- In a fan filter unit, 490 m³/h flows over each end of a deck and must turn down and back under it, towards the filter's middle. This part guides that turn at the end wall.
- Datum: the end wall's inner face and the roof's underside; the long walls are 573 mm apart.
- A beam under the handle fills the space from 16.5 to 52.5 mm off the wall, down to 28 mm.
- Two deck beams, 40 mm wide and centred 240 mm either side of the middle, stop 1 mm short of the wall, from 142.5 to 162.5 mm down. They are joined to the wall through this part with 3.2 mm blind rivets, 149.5 mm down.
- The deck ends 266.5 mm from the wall. The filter's frame lies 212.5 mm down.
- Air force: 1.2 x 0.136 x (1.7 + 3.4 m/s) = 0.8 N.
- Two people lift the unit, so weight counts.
- Yearly need: 3,000.

One sheet does the whole turn. A 45° slope cuts off the upper corner from 100 mm out at the roof to 100 mm down the wall, and passes about 14 mm clear of the handle's beam. Below it the sheet lies flat on the wall, then curves inwards with a 30 mm radius.

The curve starts just under the deck beams. It ends 70 mm from the wall and 13 mm above the filter's frame, pointing slightly down, so the air leaves it towards the middle.

The thickness is given: the beams leave 1 mm at the wall. The air force is tiny, so aluminium 5052-H32 will do, at a third of steel's weight. At 520 mm wide the baffle covers both beam ends, and the beams' rivets hold it too, with one more at the middle. A 12 mm lip beds in sealant under the roof.

The slope has 288 holes of 8 mm at 14 mm pitch. That many go faster on a turret punch than on the laser; the folds follow on the press brake.

The part in CadQuery (millimetres):

```python
"""End baffle. A perforated slope across the upper corner, and below it a curve that turns the air under the deck.

The origin is on the end wall's inner face, midway between the long walls and level with the rivets,
149.5 below the roof's underside; X points away from the wall and Z up.
"""

from math import tan
import cadquery as cq

SHEET, BEND_R = 1, 1
RIVET_HOLE = 3.3
FILTER_H = 69
FOAM, FOAM_SQUEEZED = 5, 3.5  # the gaskets under and over the filter, the upper one squeezed
HEIGHT = 210
FOOT = FOAM + FILTER_H + FOAM_SQUEEZED
TOP = FOOT + HEIGHT
END_RIVET_Z, BEAM_Y = 137, 240
BAFFLE_W, BAFFLE_SLOPE, BAFFLE_LIP, BAFFLE_R, BAFFLE_REACH, BAFFLE_DROP = 520, 100, 12, 30, 70, (40, 50)
PERF_D, PERF_PITCH, PERF_COUNT = 8, 14, (8, 36)


def section(*corners, t=SHEET):
    """Section of a bent sheet from the corners of one face, metal on the left; a third number is an inner radius."""
    points = [cq.Vector(*c[:2]) for c in corners]
    ways = [(b - a).normalized() for a, b in zip(points, points[1:])]
    flats = []
    here = points[0]
    for corner, point, way, following in zip(corners[1:], points[1:], ways, ways[1:]):
        radius = (*corner, BEND_R)[2] + (t if way.cross(following).z > 0 else 0)
        setback = radius * tan(way.getAngle(following) / 2)
        flats.append((here, point - way * setback, way))
        here = point + following * setback
    flats.append((here, points[-1], ways[-1]))

    face = [(p.x, p.y) for start, end, way in flats for p in (start, end)]
    back = [(p.x - t * way.y, p.y + t * way.x) for start, end, way in flats for p in (start, end)]
    sketch = cq.Workplane("XZ").moveTo(*back[0])
    for side in (face, back[::-1]):
        sketch = sketch.lineTo(*side[0]).lineTo(*side[1])
        for start, end in zip(side[2::2], side[3::2]):
            sketch = sketch.tangentArcPoint(start, relative=False).lineTo(*end)
    return sketch.close()


top = TOP - SHEET - END_RIVET_Z
baffle = section(
    (BAFFLE_SLOPE + BAFFLE_LIP, top),
    (BAFFLE_SLOPE, top),
    (0, top - BAFFLE_SLOPE),
    (0, -BAFFLE_DROP[0], BAFFLE_R),
    (BAFFLE_REACH, -BAFFLE_DROP[1]),
).extrude(BAFFLE_W / 2, both=True)

rivet_holes = (
    cq.Workplane("YZ")
    .pushPoints([(y, 0) for y in (-BEAM_Y, 0, BEAM_Y)])
    .circle(RIVET_HOLE / 2)
    .extrude(2 * SHEET, both=True)
)

slope = cq.Plane(
    origin=(BAFFLE_SLOPE / 2, 0, top - BAFFLE_SLOPE / 2), xDir=(1, 0, 1), normal=(1, 0, -1)
)
perforation = (
    cq.Workplane(slope)
    .rarray(PERF_PITCH, PERF_PITCH, *PERF_COUNT)
    .circle(PERF_D / 2)
    .extrude(2 * SHEET, both=True)
)

result = baffle.cut(rivet_holes).cut(perforation)
```
